The palm side of a robot hand needs its cover: 120 a year, removable without tools, with all digits in place. Datum: the front face of a 3 mm aluminium frame plate, x from the hand's centre, h up from the wrist.

The plate offers 2.2 mm holes at (30, 42), (3.5, 90), (-26.3, 15), (24.5, 15) and (21.5, 62), and slots 3.3 x 7.2 near (26, 31), (32.5, 50), (-20.7, 10.5) and (-19, 87). A back cover meets yours 6.8 mm in front of the plate.

Finger roots stand at x = -29.5, -7.5, 14.5 and 36.5, h = 104, 107.5, 104 and 90; the fingers fold over the edge. The thumb swings about an upright axis at x = -25, 16.8 in front of the plate, its root at h = 56. A separate piece, the gusset, fills the wall behind it, from x = -27.5 outward and from h = 45.5 to 77.5. The thumb's housing offers your cover a rest 23.4 in front of the plate, at x = -25 to -13.2, h = 25.6 to 29.1. The neck, 50 x 25 with 10 mm corners, stands in your lower edge up to h = 3, its middle 7.8 in front of the plate. A circuit board (x = -14.5 to 14.5, h = 28 to 72) and tendon sheaths lie between plate and cover; ribs clear them from 17.3 in front of the plate. A gripped handle presses with 100 N at (10, 62). Stay within 105 mm across and 30 in front.

A handle's 100 N shouldn't rest on a thin shell, so the load goes straight to the plate. Five posts grow from 3.6 mm at the plate to 6.8 at the wall, each with a 2 mm peg in its hole. Even if the post at (21.5, 62) takes everything, its foot bears 100 N on 6.4 mm², or 16 MPa, which PA12 stands. A rib at h = 62 leads the load there; two more run across and one upright.

The wall is 1.5 mm. Four catches pass through the plate's slots, with sloped backs that let go at a firm pull.

A dish 36 mm high at its floor, falling toward the thumb's edge, gives the thumb its room. Its wall is open behind the thumb, where the separate piece sits, so the cover comes away past it. Notches 17 to 18 mm wide clear the finger roots, relieved further for fingers bent while spread.

Catches, ribs and a freeform skin in one piece suit powder printing, and 120 a year wouldn't pay for a mould.

The model, in FreeCAD:

```python
"""Palm cover. z is the height h; y points to the front, and the plate's front face lies at y = -7.8."""

import FreeCAD as App
import Part
from FreeCAD import Vector
import math

FINGERS = {  # spread axis x and h, fan as drawn, least and most spread toward +x
    "index": (-29.5, 104, -8, -15, 10),
    "middle": (-7.5, 107.5, 0, -15, 15),
    "ring": (14.5, 104, 4.5, -10, 15),
    "little": (36.5, 90, 8, 0, 31),
}
FIRST_L = 40.5
THUMB_X, THUMB_Y, THUMB_H = -25, 9, 56  # the opposition axis, and the height of the root joint
SWIVEL_L = 20
OPPOSITION = (40, 12, 132)
FRAME_W = 11.5
FRAME_R = 5.5
SPINDLE_FLANGE_T = 0.6
END_PLAY = 0.05
TAB_W = 12
TAB_Y = (6.75, 9.5)
TAB_Z = (-21.8, 6.3)
SPREAD_SPANS = {"Root tab": FINGERS["middle"][-2:], "Little root tab": FINGERS["little"][-2:]}
HOUSING_H, HOUSING_R = (25.6, 37.4), 6.6
HOUSING_LUG = (7.8, 11.8)
HUB_D = 13
HUB_Y = (HOUSING_H[1] + SPINDLE_FLANGE_T + END_PLAY - THUMB_H, -8.5)
PALM = [(0, -28.4, 28.4, 15.5, 14.8), (9, -33, 33.1, 16.1, 17.1), (21, -37, 37.6, 16.6, 18.5), (34, -40.1, 41.4, 17, 18.5), (47, -42.3, 44.5, 17, 17.4),
        (61, -43.4, 46.8, 17, 16), (75, -43.5, 48.3, 17, 14.6), (89, -42.9, 48.8, 16.7, 13.4), (102, -41.8, 48.4, 15.9, 12.4), (115, -40.2, 47, 14.4, 11.5)]
PALM_SEAM, PALM_WALL = -1, 1.5
NOTCH_W, NOTCH_DEPTH = 18, 9.5  # round each finger's root
SPREAD_ROOM_W = 18.8
SHELL_HEEL = 0.4
RECESS_X, RECESS_H, RECESS_FLOOR, RECESS_TILT = -9, (43, 79), 9.8, 15  # the thumb's dish: inner edge, span, floor at that edge, fall toward the thumb
SLITS = [(-18, 68), (-21, 68.5), (-24, 69), (-15.7, 57)]
GUSSET_X = -27.5
GUSSET_H = (45.5, 77.5)
PLATE_Y = (-10.8, -7.8)
HOOKS = [(26, 31, 1), (32.5, 50, 1), (-20.7, 10.5, 1), (-19, 87, -1)]  # x, h, side of the barb
STAYS, STAY_D = [(30, 42), (3.5, 90), (-26.3, 15), (24.5, 15), (21.5, 62)], (3.6, 6.8)
PALM_RIB_Y, PALM_RIBS = 9.5, [((2.5, 5.5), (14, 90)), ((-50, 50), (13.5, 16.5)), ((-17, 50), (40, 42)), ((-9, 50), (61, 63))]  # their edge, and their spans in x and h
NECK_W, NECK_D, NECK_R, NECK_H = 50, 25, 10, (-7, 3)
WRIST_BLEND = 1  # on the covers' edges at the neck
X, Y, Z = Vector(1, 0, 0), Vector(0, 1, 0), Vector(0, 0, 1)
SIDES = (-1, 1)


def outline(corners, radius=0):
    """A closed polygon with rounded corners."""
    if not radius:
        return Part.makePolygon(corners + corners[:1])
    rounds = []
    for i, corner in enumerate(corners):
        a = (corners[i - 1] - corner).normalize()
        b = (corners[(i + 1) % len(corners)] - corner).normalize()
        half = a.getAngle(b) / 2
        reach = radius / math.tan(half)
        middle = (a + b).normalize() * (radius / math.sin(half) - radius)
        rounds.append((corner + a * reach, corner + middle, corner + b * reach))
    edges = []
    for i, (start, middle, end) in enumerate(rounds):
        edges.append(Part.LineSegment(rounds[i - 1][2], start).toShape())
        edges.append(Part.Arc(start, middle, end).toShape())
    return Part.Wire(edges)


def patch(u, v, y, radius=0):
    """A rectangle over the spans u in x and v in z, at the depth y."""
    return outline([Vector(u[0], y, v[0]), Vector(u[1], y, v[0]), Vector(u[1], y, v[1]), Vector(u[0], y, v[1])], radius)


def block(x, y, z):
    return Part.makeBox(x[1] - x[0], y[1] - y[0], z[1] - z[0], Vector(x[0], y[0], z[0]))


def slot(separation, d, height):
    """A slot along x, centred on the origin and raised along z."""
    a, r = separation / 2, d / 2
    return Part.Face(Part.Wire([
        Part.LineSegment(Vector(-a, -r, 0), Vector(a, -r, 0)).toShape(),
        Part.Arc(Vector(a, -r, 0), Vector(a + r, 0, 0), Vector(a, r, 0)).toShape(),
        Part.LineSegment(Vector(a, r, 0), Vector(-a, r, 0)).toShape(),
        Part.Arc(Vector(-a, r, 0), Vector(-a - r, 0, 0), Vector(-a, -r, 0)).toShape(),
    ])).extrude(Z * height)


def placed(shape, at, turn):
    return shape.transformed(App.Placement(at, turn).toMatrix())


def bezier(poles):
    curve = Part.BezierCurve()
    curve.setPoles(poles)
    return curve.toShape()


def half_section(z, x0, x1, seam, depth, flank, crown, full, past=0.0):
    """Half of a section, from the seam out to y = depth: two rounded flanks and a crowned face, which meet in a soft crease."""
    crease = depth - crown
    left, right = [
        [Vector(x, seam, z), Vector(x, seam + full * (crease - seam), z),
         Vector(x + inward * flank * (1 - full), crease - 0.2 * full * flank, z), Vector(x + inward * flank, crease, z)]
        for x, inward in ((x0, 1), (x1, -1))
    ]
    base = [right[0], left[0]]
    if past:
        base = [right[0], right[0] - Y * past, left[0] - Y * past, left[0]]
    face = bezier([left[3], Vector((x0 + x1) / 2, depth + crown, z), right[3]])
    return Part.Wire([face, bezier(right[::-1])] + Part.makePolygon(base).Edges + [bezier(left)])


def palm_skin(wall=0.0):
    """The palm as a solid; with a wall, the room inside it."""
    flank, crown, full = 10, 1, 0.62
    sections = [half_section(h, x0 + 1.05 * wall, x1 - 1.05 * wall, PALM_SEAM, front - wall, flank - wall, crown, full, wall) for h, x0, x1, back, front in PALM]
    return Part.makeLoft(sections, True, False, False, 8)


def neck_opening(z):
    x, y = NECK_W / 2 + 0.2, NECK_D / 2 + 0.2
    return Part.Face(outline([Vector(-x, -y, z), Vector(x, -y, z), Vector(x, y, z), Vector(-x, y, z)], NECK_R + 0.2))


def spread_room(heel):
    """The room that the first segments need at both stops of their spread."""
    rooms = []
    for name, (x, h, *_) in FINGERS.items():
        for angle in SPREAD_SPANS["Little root tab" if name == "little" else "Root tab"]:
            room = block((-SPREAD_ROOM_W / 2, SPREAD_ROOM_W / 2), (-30, 30), (heel, FIRST_L))
            rooms.append(placed(room, Vector(x, 0, h), App.Rotation(Y, angle)))
    return rooms


def dish(wall):
    """The hollow in which the thumb swings; with a wall, what it takes from the room inside."""
    sections = [
        patch((-70, wall + 1.8 * grow), (RECESS_H[0] - wall - grow, RECESS_H[1] + wall + grow), rise - wall, 11 + wall + grow)
        for rise, grow in ((0, 0), (22, 6.5))
    ]
    hollow = Part.makeLoft(sections, True, True)
    hollow = hollow.makeFillet(2 + wall, [e for e in hollow.Edges if e.CenterOfMass.y < 1 - wall])
    return placed(hollow, Vector(RECESS_X, RECESS_FLOOR, 0), App.Rotation(Z, RECESS_TILT))


def palm_outline(inset):
    corners = [(-50, inset or -1), (55, inset or -1), (55, 88.4 - inset), (36, 88.4 - inset), (36, 103.8 - inset), (-50, 103.8 - inset)]
    return Part.Face(outline([Vector(x, -30, h) for x, h in corners], 2)).extrude(Y * 60)


def dish_rim(solid, skin, hollow):
    """The edges on which the dish's wall meets the palm's face."""
    rim = []
    for e in solid.Edges:
        points = [Part.Vertex(e.valueAt(e.FirstParameter + t * (e.LastParameter - e.FirstParameter))) for t in (0.1, 0.9)]
        if all(skin.distToShape(p)[0] < 0.01 and hollow.distToShape(p)[0] < 0.01 for p in points):
            rim.append(e)
    return rim


def palm_shell():
    """Palm cover and thumb gusset, before they are parted."""
    room = palm_skin(PALM_WALL).common(palm_outline(PALM_WALL)).cut(dish(PALM_WALL))
    skin, hollow = palm_skin(), dish(0)
    solid = skin.common(palm_outline(0)).cut(hollow)
    solid = solid.makeFillet(1.5, dish_rim(solid, skin.Shells[0], hollow))
    solid = solid.makeFillet(WRIST_BLEND, [e for e in solid.Edges if e.BoundBox.ZMax < 0.1 and e.BoundBox.YLength > 0.1])
    solid = solid.cut(room)
    hub = slot(10, HUB_D + 1, THUMB_H + FRAME_R + 0.5 - HOUSING_H[1])  # way of the swivel's hub
    solid = solid.cut(placed(hub, Vector(THUMB_X, THUMB_Y - 5, HOUSING_H[1]), App.Rotation(Z, 90)))
    arm = block((-SWIVEL_L, 0), (-FRAME_W / 2 - 0.5, 0), (HUB_Y[1] - 1.5, FRAME_R + 0.5))  # and of its arm, laid flat
    return solid.cut(placed(arm, Vector(THUMB_X, THUMB_Y, THUMB_H), App.Rotation(Z, -OPPOSITION[1])))


shell = palm_shell()


def palm_face(x, h):
    """y in the middle of the palm's wall."""
    line = Part.makeLine(Vector(x, -40, h), Vector(x, 40, h))
    return max(v.Y for v in line.common(shell).Vertexes) - PALM_WALL * 0.7


# they bridge the main board and the sheaths from post to post
ribs = [block(x, (PALM_RIB_Y, 20), h) for x, h in PALM_RIBS]
ribs.append(block((THUMB_X, THUMB_X + HOUSING_LUG[1]), (THUMB_Y + HOUSING_R, 20), (HOUSING_H[0], HOUSING_H[0] + 3)))  # this pad rests on the thumb's housing
ribs = ribs[0].multiFuse(ribs[1:]).removeSplitter()
ribs = ribs.common(palm_skin(PALM_WALL / 2)).cut(dish(PALM_WALL * 0.8))

cover = shell.fuse(ribs).removeSplitter()
cover = cover.cut(block((-50, GUSSET_X), (-5, 9), GUSSET_H))  # the gusset's seam lies behind the thumb
cover = cover.cut(neck_opening(-1).extrude(Z * (NECK_H[1] + 1.3)))
for x, h, *_ in FINGERS.values():
    notch = patch((x - NOTCH_W / 2 - 0.4 * (x > 30), x + NOTCH_W / 2 - 1.5 * (x > 30)), (h - NOTCH_DEPTH, h + 30), -30, 3)
    cover = cover.cut(Part.Face(notch).extrude(Y * 60))
for room in spread_room(SHELL_HEEL):
    cover = cover.cut(room)
for x, h in SLITS:
    slit = slot(8 - 1.2, 1.2, 60)
    cover = cover.cut(placed(slit, Vector(x, 30, h), App.Rotation(Y, -78) * App.Rotation(X, 90)))
for x, h, *_ in FINGERS.values():
    cover = cover.cut(block((x - TAB_W / 2 - 0.2, x + TAB_W / 2 + 0.2), (-5, TAB_Y[1] + 0.2), (h + TAB_Z[0] - 0.2, h)))

posts = []
for x, h, side in HOOKS:  # catches that reach through the palm frame; their sloped backs let go at a firm pull
    root, catch = palm_face(x - side * 0.9, h), PLATE_Y[0] + 0.03
    hook = outline([Vector(x + side * u, v, h - 2) for u, v in ((-2.6, root), (0.8, root), (0.8, catch), (1.5, catch - 0.35), (1.5, catch - 0.6), (0.6, catch - 1.9), (-0.7, catch - 1.9))])
    posts.append(Part.Face(hook).extrude(Z * 4))
for x, h in STAYS:  # posts that lead a grasp's load into the frame
    foot = Vector(x, PLATE_Y[1], h)
    length = min(palm_face(x + side * STAY_D[1] / 2, h - 1) + 0.5 for side in SIDES) - PLATE_Y[1]
    posts.append(Part.makeCone(STAY_D[0] / 2, STAY_D[1] / 2, length, foot, Y))
    posts.append(Part.makeCylinder(1, 2, foot, -Y))

result = cover.multiFuse(posts).removeSplitter()
Part.show(result)
```
